An electric cylinder needs a piston that ties its ball nut to its hollow rod, slides in the barrel and keeps both from turning.

Heights run from the nut flange's face toward the rod.

- Ball nut: 40 mm body reaching 73 mm up, lead 10 mm, six M6 clearance holes on a 51 mm circle at 0, 45, 135, 180, 225 and 315°. The screws stand 9.5 mm past the face.
- Rod: steel tube 50 mm outside, 41 mm inside at its foot. It must come off for service and never work loose.
- Barrel: aluminium, 66 mm bore, with two lengthwise grooves at 90 and 270°, 8.2 wide and reaching 36.5 mm from the axis.
- At full stroke the upper end meets a buffer ring 51 × 65 mm.

Force is up to 13.5 kN either way at 330 mm/s. Greased and enclosed. Make 360 a year.

Thrust and twist set the shape. At 13.5 kN the screw twists the piston with 13,500 × 0.010 / (2π × 0.85) = 25 N m, which must go into the barrel's grooves.

Steel must not rub on aluminium. The body is 64.5 mm across and carries a 15 mm guide tape in a groove, 65.7 mm over the tape. Two seats, 44 × 8 mm at 90 and 270°, hold plastic keys for the torque. The seats fall where the nut has no screws.

C45, turned from bar, gives strong threads in thin walls. The rod screws into M48 × 1.5 and tightens on a floor 19 mm up; the nut's body passes through a 40 mm hole and on into the rod. An M6 set screw from the side locks it.

Six M6 threads, 12 mm deep, take the nut. The body is 48 mm long, enough for the keys, and its flat top meets the buffer.

The model, in FreeCAD:

```python
"""Piston. The nut flange's face lies at z = 223, and the rod is above it."""

import math
import FreeCAD as App
import Part
from FreeCAD import Vector

LEAD_IN = 0.5
PITCH = {3: 0.5, 4: 0.7, 5: 0.8, 6: 1, 8: 1.25, 10: 1.5, 12: 1.75, 16: 2}
RELIEF_W = 4
THRUST, THRUST_Z = (20, 47, 15), 125  # the screw's two bearings: bore, outside and width of each, and the height where they begin
THRUST_TOP = THRUST_Z + 2 * THRUST[2]
NUT_D = 40
NUT_FLANGE = (62, 12)
NUT_PCD = 51
NUT_ANGLES = (0, 45, 135, 180, 225, 315)
CUSHION = (36, 58, 40)
CUSHION_Z = THRUST_TOP + 6
STRIKER_Z = CUSHION_Z + CUSHION[2]
STRIKER_T = 10
NUT_Z = STRIKER_Z + STRIKER_T
PISTON_Z = NUT_Z + NUT_FLANGE[1]
PISTON_D, PISTON_L, PISTON_FLOOR = 64.5, 48, 19
PISTON_TOP = PISTON_Z + PISTON_L
BAND_ROOT = 62.7
BAND_W = 15
BAND_Z = PISTON_Z + 3
SLIDER, SLIDER_FLOOR, SLIDER_Z = (8, 44, 7.5), 28.5, PISTON_Z + PISTON_L / 2
ROD_FOOT_M = 48
ROD_Z = PISTON_Z + PISTON_FLOOR
ROD_LOCK = (6, 8)
ROD_LOCK_Z = PISTON_TOP - 5.5


def circle_of(diameter, angles):
    return [(diameter / 2 * math.cos(math.radians(a)), diameter / 2 * math.sin(math.radians(a))) for a in angles]


NUT_BOLTS = circle_of(NUT_PCD, NUT_ANGLES)

# (radius, z) from the bottom up, with the band's groove outside and the relief inside
PISTON_OUT = [
    (PISTON_D / 2 - LEAD_IN, PISTON_Z),
    (PISTON_D / 2, PISTON_Z + LEAD_IN),
    (PISTON_D / 2, BAND_Z),
    (BAND_ROOT / 2, BAND_Z),
    (BAND_ROOT / 2, BAND_Z + BAND_W + 0.2),
    (PISTON_D / 2, BAND_Z + BAND_W + 0.2),
    (PISTON_D / 2, PISTON_TOP - LEAD_IN),
    (PISTON_D / 2 - LEAD_IN, PISTON_TOP),
]
PISTON_IN = [
    (NUT_D / 2 + LEAD_IN, PISTON_Z),
    (NUT_D / 2, PISTON_Z + LEAD_IN),
    (NUT_D / 2, ROD_Z - LEAD_IN),
    (NUT_D / 2 + LEAD_IN, ROD_Z),
    ((ROD_FOOT_M + 0.5) / 2, ROD_Z),
    ((ROD_FOOT_M + 0.5) / 2, ROD_Z + RELIEF_W),
    (ROD_FOOT_M / 2, ROD_Z + RELIEF_W),
    (ROD_FOOT_M / 2, PISTON_TOP - LEAD_IN),
    (ROD_FOOT_M / 2 + LEAD_IN, PISTON_TOP),
]


def half_section(outside, inside):
    points = [Vector(0, r, z) for r, z in outside + inside[::-1]]
    return Part.Face(Part.makePolygon(points + points[:1]))


def holes(shape, points, diameter, depth, z):
    """Holes that go up from a level face at z."""
    return shape.cut([Part.makeCylinder(diameter / 2, depth, Vector(x, y, z)) for x, y in points])


def tap_drill(thread):
    return round(thread - PITCH[thread] + 0.001, 1)


def drill_depth(thread, depth):
    return depth + 2 * PITCH[thread]


def tapped(shape, points, thread, depth, z):
    shape = holes(shape, points, thread, depth, z)
    return holes(shape, points, tap_drill(thread), drill_depth(thread, depth), z)


def slider_seat():
    """The upright slot for the slider on the +y side."""
    r = SLIDER[0] / 2
    low = SLIDER_Z - SLIDER[1] / 2
    high = SLIDER_Z + SLIDER[1] / 2
    a = Vector(-r, SLIDER_FLOOR, low + r)
    b = Vector(r, SLIDER_FLOOR, low + r)
    c = Vector(r, SLIDER_FLOOR, high - r)
    d = Vector(-r, SLIDER_FLOOR, high - r)
    wire = Part.Wire([
        Part.Arc(a, Vector(0, SLIDER_FLOOR, low), b).toShape(),
        Part.LineSegment(b, c).toShape(),
        Part.Arc(c, Vector(0, SLIDER_FLOOR, high), d).toShape(),
        Part.LineSegment(d, a).toShape(),
    ])
    return Part.Face(wire).extrude(Vector(0, SLIDER[2], 0))


PISTON_THREAD = 12

piston = half_section(PISTON_OUT, PISTON_IN).revolve(Vector(0, 0, 0), Vector(0, 0, 1), 360)
piston = tapped(piston, NUT_BOLTS, 6, PISTON_THREAD, PISTON_Z)

seat = slider_seat()
piston = piston.cut([seat, seat.rotated(Vector(0, 0, 0), Vector(0, 0, 1), 180)])

# the rod's lock screw goes through the wall on the +x side
lock = Part.makeCylinder(ROD_LOCK[0] / 2, PISTON_D / 2, Vector(PISTON_D / 4, 0, ROD_LOCK_Z), Vector(1, 0, 0))
piston = piston.cut(lock)

result = piston
Part.show(result)
```
